Each of the six idlers in a ribbon printer turns on a 15 mm axle that stands out from a coated steel wall, drawn against it by one M8 screw through a 9 mm hole from behind; this part lies between wall and axle, keeps the turning tube off the wall and stops the rear bearing from sliding back. The tube is 28 mm in diameter, and the bearing lies flush with its end: the inner ring, which stands still, reaches from 15 to 17.9 mm in diameter, and the face of the turning outer ring begins at 22 mm. Ribbons pull on the idler with up to 80 N, 210 mm from the axle's root, and the yearly need is 360.

The foot has to touch the still inner ring and nothing that turns, so it is a stepped disc, turned from free-cutting steel bar and plated.

- **Boss:** 17.5 mm in diameter and 1 mm high. It stands out 1.25 mm round the 15 mm axle and so stops the inner ring, but stays inside that ring's 17.9 mm.
- **Flange:** 24 mm in diameter and 2 mm thick. The boss holds the tube and the outer ring 1 mm clear of it.
- **Bore:** 8.4 mm, for the M8 screw.

The wide flange also matters to the wall. The idler's load makes 80 N × 213 mm = 17 N·m there, held by one tight screw. The flange spreads the clamping over about 370 mm² of coating, more than three times what the end of a 15 mm axle would cover. At 3 mm in all, the foot hardly lengthens the overhang.

CAD program (OpenSCAD, mm):

```openscad
// Idler foot. Lies between wall and axle, and bears on the inner ring of the rear bearing.

$fn = 96;

WASHER_BORE = 8.4;  // ISO 7089, M8
IDLER_FOOT = 3;

foot_d = 24;
ring_d = 17.5;
ring_h = 1;
edge = 0.3;

// A turned piece from steps [diameter, from, to], with both ends chamfered.
module shaft(steps, bore, edge) {
    last = len(steps) - 1;
    r0 = steps[0][0] / 2;
    z0 = steps[0][1];
    r1 = steps[last][0] / 2;
    z1 = steps[last][2];

    rotate_extrude()
        difference() {
            polygon([
                [0, z0],
                [r0 - edge, z0],
                [r0, z0 + edge],
                for (i = [0 : last - 1])
                    each [
                        [steps[i][0] / 2, steps[i][2]],
                        [steps[i + 1][0] / 2, steps[i + 1][1]]
                    ],
                [r1, z1 - edge],
                [r1 - edge, z1],
                [0, z1]
            ]);
            translate([-1, z0 - 1])
                square([bore / 2 + 1, z1 - z0 + 2]);
        }
}

shaft([[foot_d, 0, IDLER_FOOT - ring_h], [ring_d, IDLER_FOOT - ring_h, IDLER_FOOT]],
      bore = WASHER_BORE, edge = edge);
```
